Our benchtop instrument stands on four levelling feet, and each needs a part that locks its screw once the unit is level and hides the thread.

An M6 screw runs straight down from a press nut in the 1.5 mm steel floor; the nut's hole is 8.7 mm across at the underside. Measured down from that underside, the pad below has a 12 mm boss whose top is at 14 mm and a 26 mm shoulder at 18 mm. Levelling can lower the pad by up to 2 mm more. The screw carries up to 355 N; your part need not.

It is tightened by fingers and wiped with 70% ethanol. The base's edge is 23 mm from the screw's axis, and nothing may show beyond it. We need 600 a year.

This is a lock nut with a skirt. I turn it from acetal bar, which stands ethanol and does not scratch the painted floor.

The outside is 28 mm, large enough to grip with fingers and 9 mm inside the base's edge. Its top face bears on the floor well outside the 8.7 mm hole.

The length is 17 mm, which stops 1 mm short of the pad's shoulder at the nominal height. A recess 12.5 mm wide and 4 mm deep in the lower end takes the 12 mm boss. The boss stands 3 mm inside it, so after 2 mm of levelling 1 mm still overlaps and no thread shows.

Above the recess 13 mm of M6 thread remain, over two diameters, which suits a plastic thread tightened by hand. Both outer edges have 0.5 mm chamfers.

The part in OpenSCAD (millimetres):

```openscad
// Foot collar. z = 0 is its lower end and z points up; the top, at z = COLLAR_H, bears on the floor's underside.

$fn = 96;

COLLAR_D = 28;
COLLAR_H = 17;
COLLAR_RECESS = [12.5, 4];  // diameter, depth
CHAMFER = 0.5;
eps = 0.01;

module chamfered_cylinder(d, h, c) {
    r = d / 2;
    rotate_extrude()
        polygon([[0, 0], [r - c, 0], [r, c], [r, h - c], [r - c, h], [0, h]]);
}

difference() {
    chamfered_cylinder(COLLAR_D, COLLAR_H, CHAMFER);
    translate([0, 0, -eps])
        cylinder(d = 6, h = COLLAR_H + 2 * eps);  // tapped M6
    translate([0, 0, -eps])
        cylinder(d = COLLAR_RECESS[0], h = COLLAR_RECESS[1] + eps);
}
```
